Two upright side plates carry the camera at the nose of a small quadcopter. Sizes in mm, measured ahead of the craft's middle and up from the deck's top face.
- Deck, 2 thick: slot 2.2 wide, from 51.4 to 57.6 ahead.
- Top plate, 1.5 thick, underside 20 up: slot 2.2 wide, from 31.7 to 39.3; front edge at 51.6.
- Two crossbars join the plates with M2 screws at (59.6, 28) and (72.6, 5.7).
- A soft camera pad plugs through the plate. Its outline is two circles of radius 5.8, blended by hollows of radius 2, with centres at (63.6, 15.25) and 6.2 further back on a line falling 20 degrees to the rear.
- A circuit board starts at 42.5 and runs rearward; its screws, at 38.25, rise to 14.
- Crash load from the camera: 2.8 N a plate.
- 6,000 a year.

Everything this plate touches lies in one plane, so it is a flat profile routed from 2 mm 7075-T6 and anodised. One shape serves both sides.

Tabs drop into the deck and rise into the top plate, as deep as each plate is thick. Once the lid is on, the cheek is trapped with no screws into either plate. A cutter can't leave a sharp inside corner, so the tab roots have reliefs of 0.8 mm radius and the shoulders seat flat. Behind the upper tab the relief takes the whole 1.6 mm shoulder, so there the top plate bears only on the 9.4 mm ahead of the tab.

The pad's window keeps at least 2.6 mm of metal round it. 2.8 N is nothing for that section. The front edge is one arc of 20 mm radius from bar to bar, reaching 76 mm ahead. The rear edge rises 3.8 mm ahead of the board and then runs back above its screws to the upper tab. A small three-cornered window takes out some weight.

The model, in CadQuery:

```python
"""Cheek. Drawn as it stands: x runs rearward from the craft's middle, so the nose is at -x; y is the height, with the deck's top face at 9."""

import math
import cadquery as cq

GUARD_FLOOR = 1.7
HEAD_H = 1.3
ARM_T = 4
DECK_T = 2
TOP_T = 1.5
CHEEK_T = 2
POST_L = 20
ARM_Z = HEAD_H + GUARD_FLOOR
DECK_Z = ARM_Z + ARM_T
POST_Z = DECK_Z + DECK_T
TOP_Z = POST_Z + POST_L
ROOF_Z = TOP_Z + TOP_T
M2_CLEAR = 2.2
CORNER_R = 0.8
DECK_NOSE = -61.3
TOP_NOSE = -51.6
DECK_TAB, TOP_TAB, TAB_PLAY = (-57.5, -51.5), (-39.2, -31.8), 0.1
CAGE_BARS = ((-59.6, 37), (-72.6, 14.7))
CAGE_BAR_R = 2.7
NOSE_R = 20
CAMERA_Y = -63.6
CAMERA_Z = 24.25
CAMERA_TILT = 20
DAMPER_R = 5.8
DAMPER_SPAN = 6.2


def between(a, b, r):
    """The circle of radius r that touches the circles a and b of an outline; a negative r is a scallop."""
    p, q, span = abs(r - a[2]), abs(r - b[2]), math.dist(a[:2], b[:2])
    turn = math.atan2(b[1] - a[1], b[0] - a[0]) + math.copysign(math.acos((p * p + span * span - q * q) / (2 * p * span)), r)
    return a[0] + p * math.cos(turn), a[1] + p * math.sin(turn), r


def belt(circles):
    """The plate inside a belt laid anticlockwise round circles (x, y, r); a negative r is a hollow corner, a lone number an arc between its neighbours."""
    circles = [c if isinstance(c, tuple) else between(circles[k - 1], circles[(k + 1) % len(circles)], c) for k, c in enumerate(circles)]
    on = lambda c, way: cq.Vector(c[0] + c[2] * math.sin(way), c[1] - c[2] * math.cos(way), 0)
    pairs = list(zip(circles, circles[1:] + circles[:1]))
    ways = [math.atan2(b[1] - a[1], b[0] - a[0]) - math.asin(max(-1, min(1, round((b[2] - a[2]) / math.dist(a[:2], b[:2]), 12)))) for a, b in pairs]
    edges = []
    for (a, b), come, go in zip(pairs, ways[-1:] + ways, ways):
        sweep = (go - come) % math.tau if a[2] > 0 else -((come - go) % math.tau)
        if a[2]:
            edges.append(cq.Edge.makeThreePointArc(on(a, come), on(a, come + sweep / 2), on(a, go)))
        if (on(a, go) - on(b, go)).Length > 1e-4:
            edges.append(cq.Edge.makeLine(on(a, go), on(b, go)))
    return cq.Workplane("XY").newObject([cq.Wire.assembleEdges(edges)]).toPending().extrude(CHEEK_T)


def window(points):
    """A routed window round the centres of its corners."""
    return belt([(x, y, CORNER_R) for x, y in points])


def damper():
    front, rear = (0, 0, DAMPER_R), (DAMPER_SPAN, 0, DAMPER_R)
    return belt([front, -2, rear, -2])


step = TOP_NOSE - 2 * TAB_PLAY
cheek = belt([(DECK_NOSE + 0.6, POST_Z + 0.5, 0.5), (-47.1, POST_Z + 0.8, 0.8), (-43.3, 20.6, -3), (-31, 27, 0.8), (-30.7, TOP_Z - 0.5, 0.5), (step, TOP_Z, 0),
              (step - 2, ROOF_Z - 0.3, 2), (*CAGE_BARS[0], CAGE_BAR_R), NOSE_R, (*CAGE_BARS[1], CAGE_BAR_R), -16])
for (a, b), z, height in ((DECK_TAB, POST_Z, DECK_T), (TOP_TAB, TOP_Z, TOP_T)):
    cheek = cheek.union(cq.Workplane("XY").center((a + b) / 2, z).rect(b - a, 2 * height).extrude(CHEEK_T))

roots = [(DECK_TAB[0] - CORNER_R, POST_Z), (DECK_TAB[1] + CORNER_R, POST_Z), (TOP_TAB[0] - CORNER_R, TOP_Z), (TOP_TAB[1] + CORNER_R, TOP_Z), (step + CORNER_R, TOP_Z)]
cheek = (
    cheek
    .cut(cq.Workplane("XY").pushPoints(roots).circle(CORNER_R).extrude(CHEEK_T))
    .cut(window([(-53, 13.8), (-49.8, 13.8), (-49.8, 17)]))
    .cut(damper().rotate((0, 0, 0), (0, 0, 1), -CAMERA_TILT).translate((CAMERA_Y, CAMERA_Z, 0)))
    .cut(cq.Workplane("XY").pushPoints(CAGE_BARS).circle(M2_CLEAR / 2).extrude(CHEEK_T))
)

result = cheek
```
